- Open serving tray of a restaurant robot, reached from both sides and the rear.
- Datum: back of the robot's column, on the centre line.
- Holds a 400 x 300 mm crockery box or loose dishes, 150 N in all, centred 194 mm behind the datum.
- Rests on a steel support 90 mm wide, which reaches 328 mm back, with M4 threads at x ±26, 45 and 305 mm back.
- The robot turns about a point 130 mm behind the datum. Nothing may reach farther than 350 mm from there.
- Food, hot dishes, wet cloths and detergent.
- The robot is lifted by hand, so mass counts.
- 4,500 a year.

The box needs a flat floor over 400 x 300 mm, and dishes need a rim. The tray is 432 x 372 mm outside with edges 13 mm high, which leaves 422 x 362 mm between the bends. Its corners are rounded to 40 mm and reach 307 mm from the turning point.

The four screws lie under the box. In plain holes, M4 button heads would stand 2.2 mm proud, only 52 mm apart across the tray, and the box would rock on them. So the holes are countersunk from above to 9 mm at 90°, which is 2.25 mm deep in the 2.5 mm sheet, and take countersunk M4 screws to ISO 10642, whose heads lie flush.

On a support 90 mm wide, 171 mm overhangs on each side. A 2.5 mm aluminium sheet alone would droop there by about 1.1 mm under the full load, and the folded front and rear edges reduce that. Steel this thick would weigh three times as much.

The sheet is lasered and countersunk and its four edges folded up, stopping short of the corners, so nothing is welded or ground. The price is that a large spill can run off there. The edges' ends are rounded to 6 mm for hands, and a food-grade powder coat covers everything.

The part in CadQuery (millimetres):

```python
"""Tray.

The origin is the robot's turning point, 130 mm behind the brief's datum, level with the tray's underside; +y points to the rear and +x to the robot's left.
"""

from math import cos, radians, sin
import cadquery as cq

SIDES = (1, -1)  # left, right
CLEAR = {2: 2.4, 3: 3.4, 4: 4.5, 5: 5.5, 6: 6.6, 8: 9, 10: 11}  # clearance holes, ISO 273
TRAY_HALF, TRAY_Y, TRAY_T, TRAY_EDGE, TRAY_CORNER = 216, (-122, 250), 2.5, 13, 65
TRAY_FRONT_EDGE, TRAY_REAR_EDGE, TRAY_EDGE_R = 256, 296, 6
TRAY_SCREWS = [(s * 26, y) for y in (-85, 175) for s in SIDES]
TRAY_SINK = 9  # across the countersinks, for M4 heads to ISO 10642


def flange(middle, out, length, t, height):
    """A square bend of inside radius t and its leg, on the sheet's edge around its middle, facing out.

    height is the leg's outside length from the corner in which the outer faces would meet, 2 * t beyond the edge.
    """
    out = cq.Vector(*out)
    plane = cq.Plane(origin=middle, xDir=out, normal=out.cross(cq.Vector(0, 0, 1)))
    s, c = sin(radians(45)), cos(radians(45))
    return (
        cq.Workplane(plane)
        .moveTo(0, 0)
        .threePointArc((2 * t * s, 2 * t * (1 - c)), (2 * t, 2 * t))
        .lineTo(2 * t, height)
        .lineTo(t, height)
        .lineTo(t, 2 * t)
        .threePointArc((t * s, 2 * t - t * c), (0, t))
        .close()
        .extrude(length / 2, both=True)
    )


setback = 2 * TRAY_T
x, front, rear = TRAY_HALF - setback, TRAY_Y[0] + setback, TRAY_Y[1] - setback
a, b, r = TRAY_Y[0] + TRAY_CORNER, TRAY_Y[1] - TRAY_CORNER, TRAY_CORNER - 25

tray = (
    cq.Workplane("XY")
    .center(0, (front + rear) / 2)
    .rect(2 * x, rear - front)
    .extrude(TRAY_T)
    .edges("|Z")
    .fillet(r)
)
for middle, out, length in (
    ((x, (a + b) / 2, 0), (1, 0, 0), b - a),
    ((-x, (a + b) / 2, 0), (-1, 0, 0), b - a),
    ((0, front, 0), (0, -1, 0), TRAY_FRONT_EDGE),
    ((0, rear, 0), (0, 1, 0), TRAY_REAR_EDGE),
):
    tray = tray.union(flange(middle, out, length, TRAY_T, TRAY_EDGE))

# upper corners of the legs
tray = tray.edges(">Z").filter(lambda e: e.Length() < 2 * TRAY_T).fillet(TRAY_EDGE_R)

result = (
    cq.Workplane("XY", origin=(0, 0, TRAY_T))
    .add(tray.val())
    .pushPoints(TRAY_SCREWS)
    .cskHole(CLEAR[4], TRAY_SINK, 90)  # countersinks keep the floor flat
)
```
